To drill, the user locks a rotary table by pressing a small pad against its spindle. You are designing the screw that presses it.

Distances are from the table's axis, along the screw. The housing's outer face is at 51 mm and has an M6 thread running 15 mm inwards. With the table locked, the pad's outer end is at 39 mm. The screw's axis is 6 mm below the table's underside, and work may overhang the table, so nothing should rise above that underside.

The pad must press with 1.7 kN to hold 5 N m, which takes about 2.1 N m on the screw. Half a turn back frees the table. It is used many times a day with a spanner or a screwdriver, in coolant. 3,000 a year are needed.

Frequent tightening wears small threads and flats, so I use 42CrMo4, turned from 10 mm hexagon bar and zinc plated. The hexagon is 11.5 mm over its corners, so it stays within the 6 mm available above the axis.

The shank is 18 mm long: 12 mm of M6 thread and a 6 mm neck. When the screw is tight, the thread lies fully in the housing and the head still stands 6 mm off its face. Pad wear therefore cannot make the head bottom before the table is locked.

The neck is 4.5 mm across, and 2.1 N m twists it with 16 x 2100 / (π x 4.5³) = 117 MPa, well within this steel.

The head is 10 mm long for a good hold by spanner, and a slot 1.5 mm wide and 3 mm deep takes a screwdriver. Its edges are chamfered.

The part in OpenSCAD (millimetres):

```openscad
// Lock screw. Its origin is under the head, 57 mm from the table's axis when locked; z points outwards.

$fn = 96;

eps = 0.01;

PITCH = 1;  // ISO thread, coarse
LOCK_AF = 10;
LOCK_HEAD = 10;
LOCK_NECK_L = 6;
DRIVER_SLOT_W = 1.5;
DRIVER_SLOT_DEEP = 3;
LOCK_M = 6;
LOCK_L = 18;
HEAD_CHAMFER = 0.7;

// Diameter and width of the groove in which the thread ends.
relief_d = LOCK_M - 1.5 * PITCH;
relief_w = max(LOCK_NECK_L, 2 * PITCH);

// The face to revolve about z, from its (radius, z) corners.
module half_section() {
    tip_chamfer = (LOCK_M - relief_d) / 2;
    head_r = LOCK_AF / 2 + 1;

    polygon([
        // thread, from its tip up to its relief
        [0, -LOCK_L],
        [LOCK_M / 2 - tip_chamfer, -LOCK_L],
        [LOCK_M / 2, -LOCK_L + tip_chamfer],
        [LOCK_M / 2, -relief_w],
        [relief_d / 2, -relief_w],
        [relief_d / 2, 0],
        // head
        [head_r - HEAD_CHAMFER, 0],
        [head_r, HEAD_CHAMFER],
        [head_r, LOCK_HEAD - HEAD_CHAMFER],
        [head_r - HEAD_CHAMFER, LOCK_HEAD],
        [0, LOCK_HEAD]
    ]);
}

module hexagon() {
    cylinder(h = 2 * (LOCK_L + eps), d = LOCK_AF / cos(30), center = true, $fn = 6);
}

module driver_slot() {
    translate([0, 0, LOCK_HEAD])
        cube([DRIVER_SLOT_W, 2 * LOCK_AF, 2 * DRIVER_SLOT_DEEP], center = true);
}

module screw() {
    difference() {
        intersection() {
            rotate_extrude() half_section();
            hexagon();
        }
        driver_slot();
    }
}

screw();
```
